In the left arm of a log grapple, each outer tine is driven from a cheek plate beside it, and this piece joins the two; their facing sides are 105 mm apart, and both plates also turn on the arm's pivot. The joint's centre line lies 221 mm from that pivot, and when one tine stops both arms of the grapple, it takes a closing torque of 103 kN m, and about 470 kN passes across the joint. A fixed bulkhead stands between the plates, and its edge comes within 81 mm of the centre line when the arm is closed; 80 pieces are needed a year, for work in mud and frost.

The load comes from any side as the arm meets logs, so a round tube suits it, welded all round to both plates. With both ends held, 470 kN over 105 mm bends it with 24.7 kN m. A 140 mm tube with a 25 mm wall has a section modulus of 223 cm³, which gives 111 MPa, and the mean shear is 52 MPa. S355 carries that with room for shocks and for the welds.

The diameter is as large as the bulkhead allows: a 70 mm radius leaves 11 mm at the closed end, while a 168.3 mm tube would strike the edge. The piece is sawn square to 105 mm, and both ends are then bevelled for their welds. The plates close the bore, so a square end takes only a fillet round the outside: with 15 mm legs its throat is 10.6 mm, which sees 151 MPa in bending where the tube sees 111 MPa, and the rest of the wall stays unfused behind it. So each end has an outside bevel of 45°, 15 mm deep, which leaves a 10 mm land to set the length. Filled, and capped 10 mm out over the plate, it gives a throat of about 20 mm. The weld reaches 15 mm along the tube, and the bulkhead stands 35 mm from the nearer plate, so the cap stays clear of its edge.

The part in CadQuery (millimetres):

```python
"""Stub tube."""

import cadquery as cq

OUTER_TINE = (460, 500)
CHEEK = (325, 355)
STUB_TUBE_D = 140
TUBE_WALL = 25
WELD_BEVEL = 15  # at 45 degrees; the land that is left sets the length
d = STUB_TUBE_D
wall = TUBE_WALL
length = OUTER_TINE[0] - CHEEK[1]

piece = (
    cq.Workplane("XY")
    .circle(d / 2)
    .extrude(length)
    .edges("%CIRCLE")
    .chamfer(WELD_BEVEL)  # the outer edge of both ends
    .faces(">Z")
    .workplane()
    .hole(d - 2 * wall)
)

result = piece
```
